Keep hands away from the hot valve and upper heater of a syringe pump. The valve runs at about 140 °C.

Coordinates: x from the pump's middle, y = 0 at the face plate's front with forward negative, z = 0 at 76 mm below the valve's axis.

1. The plate is 39 mm wide above z = 28 and 54 mm below. The inside corners at these shoulders have a radius of 4.5 mm. Its narrow edges have M3 threads at y = 3, z = 38 and 50.
2. The valve block is a hexagon 30 mm across flats, with upright flats left and right. Its front is at y = -40, and two screws in it must stay in reach.
3. A tube nut, 8 mm across flats, leaves the block to the right at y = -18, z = 76, and ends at x = 25. A second such nut, a pressure sensor and a relief valve stand on the block's upper faces. They reach up to z = 104, behind y = -34 and within the plate's width, and the tubes of nut and relief valve leave upwards.
4. A lower cover, 57 mm wide with its front at y = -35, ends at z = 28. Leave no open gap in front between the two.
5. A cap behind begins at y = 9, and a hose cuff above, 31 mm across and centred on y = -18, at z = 122.
6. One side of each pump, left or right, is out of a tool's reach. The guard must come off forwards with all tubes fitted.

We build 25 systems a year with two pumps of this kind each.

The guard is a channel of 1.5 mm 5052, laser-cut, folded twice and powder-coated. It is 39 mm wide inside, to fit the plate's narrow part, and its front stands at y = -38.

Its sides start at z = 33, which clears the plate's shoulders by 5 mm, but the radius in their corners by only 0.5 mm. The front runs on down to z = 0 as a flat tongue 42 mm wide. It overlaps the lower cover by 28 mm and stands 1.5 mm before it, so no open gap shows from the front. Short slits where the tongue meets the sides let the bends end cleanly.

A hexagonal window with 0.4 mm of play lets the valve block through. The block's hot face stands 2 mm proud of it. At about 140 °C it burns at a touch, and a warning label keeps no hand away. So a hood of the same sheet covers it, 10 mm clear of the face, and is TIG-welded to the front before coating. Two 5 mm holes in the hood let a long 2 mm key through to the block's screws, which lie 12.5 mm from the valve's axis with their heads 22 mm behind the holes. Gaps of 4 mm at the hood's top and bottom let air through, but no finger. How warm guard and hood get is still to be measured.

Front and sides rise to z = 126, which overlaps the hose cuff by 4 mm. If they ended at z = 106, level with the plate's top, they would leave 16 mm open below the cuff, with the hot nut and sensor only 5 and 2 mm under the edge. The front is closed above the window, as no tube needs a slot there. Round the cuff, 3 mm stay free in front and 4 mm at the sides. The front corners pass a rod of 9 mm, less than a test finger of 12 mm. Behind the cuff, the hose's saddle on the plate leaves 7.5 mm on each side.

The right side has a 10 mm slot, open at the back, that slides past the tube nut. The hot nut stands 4 mm out of this side. Behind it the slot is open for 13 mm up to the plate, with the hot block only 6 mm inside, so a fingertip would reach both. Each guard therefore comes with a disc of silicone foam for 200 °C, 40 mm across and 10 mm thick, that covers them. It is pushed tight onto the nut's end outside the guard, with a recess 4 mm deep for the nut and a hole for the tube. A slit from the hole to the rim lets it go on with the tube fitted, and takes the tube where it turns upwards. The guards of the two pumps stand 19 mm apart, so the disc fits between them too. The guard still slides off forwards, between disc and block. How warm the disc gets is to be measured too. Slots for M3 at z = 38 and 50 are open too: pins hold the hidden side, screws the free one.

The model below is the guard with its hood; the foam disc is a piece of its own.

The part in build123d (millimetres):

```python
"""Upper guard."""

from functools import cache
from build123d import *

CLEAR = {2.5: 2.9, 3: 3.4, 4: 4.5, 5: 5.5, 12: 12.5, 16: 16.5, 20: 20.5}
HOSE_START_Z = 344
PLATE_T = 6
SYRINGE_Y = -18
HEATED_VALVE_Z = 298
HEATED_NECK = (39, 250)
HEX_AF = 30
GUARD_T, GUARD_BACK = 1.5, 8.5
UPPER_GUARD, UPPER_GUARD_Y, UPPER_GUARD_SCREWS = (222, HOSE_START_Z + 4), -38, (260, 272)  # overlaps the hose's cuff
STATOR_SCREW_R, PUMP_SCREW_TURN = 12.5, 30  # where the valve block's two screws lie
VALVE_HOOD, HOOD_VENT, KEY_HOLE = (35, 39, 13.5), 4, 5  # the hood's width, height and depth


def block(x0, x1, y0, y1, z0, z1, r=0, mode=Mode.ADD):
    """A pad or pocket, with upright corners of radius r."""
    with BuildSketch(Plane.XY.offset(z0)) as plan:
        with Locations(((x0 + x1) / 2, (y0 + y1) / 2)):
            RectangleRounded(x1 - x0, y1 - y0, r) if r else Rectangle(x1 - x0, y1 - y0)
    extrude(plan.sketch, z1 - z0, mode=mode)


def folded(plane, line, t, length, r=None):
    """Sheet folded along its middle line, with an inside radius of r, or one thickness."""
    with BuildLine() as middle:
        FilletPolyline(*line, radius=(r or t) + t / 2)
    sides = [middle.wire().offset_2d(t / 2, side=side, closed=False) for side in (Side.LEFT, Side.RIGHT)]
    ends = [min((sides[1] @ 0, sides[1] @ 1), key=lambda p: (p - sides[0] @ k).length) for k in (0, 1)]
    section = Face(Wire([*sides[0].edges(), *sides[1].edges(), *(Edge.make_line(sides[0] @ k, ends[k]) for k in (0, 1))]))
    extrude(plane * section, length, dir=plane.z_dir)


def open_slots(x0, x1, y, heights, width):
    """Slots in a guard's sides that run out at its back edge."""
    with BuildSketch(Plane.YZ.offset(x0)) as slots:
        with Locations(*[((y + 2 * GUARD_BACK) / 2, z) for z in heights]):
            SlotCenterToCenter(2 * GUARD_BACK - y, width)
    extrude(slots.sketch, x1 - x0, mode=Mode.SUBTRACT)


def guard(half, front, heights, screws):
    """A channel round the heater. It slides on from the front, over two pins on the side that no tool reaches, and two screws clamp its free side."""
    x, y = half + GUARD_T / 2, front + GUARD_T / 2
    folded(Plane.XY.offset(heights[0]), [(-x, GUARD_BACK), (-x, y), (x, y), (x, GUARD_BACK)], GUARD_T, heights[1] - heights[0])
    open_slots(-half - GUARD_T, half + GUARD_T, PLATE_T / 2, screws, CLEAR[3])


def valve_hood(z):
    """A hood over the valve block's hot face, welded to the guard's front. It is vented at top and bottom, and a key reaches the block's screws through it."""
    (w, h, d), t = VALVE_HOOD, GUARD_T
    x, y = (w - t) / 2, UPPER_GUARD_Y - d
    folded(Plane.XY.offset(z - h / 2), [(-x, UPPER_GUARD_Y), (-x, y + t / 2), (x, y + t / 2), (x, UPPER_GUARD_Y)], t, h)
    for end in (z - h / 2, z + h / 2 - t):
        block(t - w / 2, w / 2 - t, y + t + HOOD_VENT, UPPER_GUARD_Y, end, end + t)
    with BuildSketch(Plane.XZ.offset(-y)) as keys:
        with Locations((0, z)), PolarLocations(STATOR_SCREW_R, 2, PUMP_SCREW_TURN):
            Circle(KEY_HOLE / 2)
    extrude(keys.sketch, -t, mode=Mode.SUBTRACT)


@cache
def make_upper_guard():
    z0, half = UPPER_GUARD[0], HEATED_NECK[0] / 2
    sides, valve, top = HEATED_NECK[1] + 5 - z0, HEATED_VALVE_Z - z0, UPPER_GUARD[1] - z0
    with BuildPart() as cover:
        guard(half, UPPER_GUARD_Y, (sides, top), [z - z0 for z in UPPER_GUARD_SCREWS])
        block(GUARD_T - half, half - GUARD_T, UPPER_GUARD_Y, UPPER_GUARD_Y + GUARD_T, 0, sides)
        block(-half - GUARD_T, half + GUARD_T, UPPER_GUARD_Y, UPPER_GUARD_Y + GUARD_T, 0, sides - GUARD_T)
        with BuildSketch(Plane.XZ.offset(-UPPER_GUARD_Y)):
            with Locations((0, valve)):
                RegularPolygon(HEX_AF / 2 + 0.4, 6, major_radius=False, rotation=30)
        extrude(amount=-GUARD_T, mode=Mode.SUBTRACT)
        valve_hood(valve)
        open_slots(half, half + GUARD_T, SYRINGE_Y, [valve], 10)  # passes the inlet fitting; a foam disc on its nut covers the slot
    return cover.part


result = make_upper_guard()
```
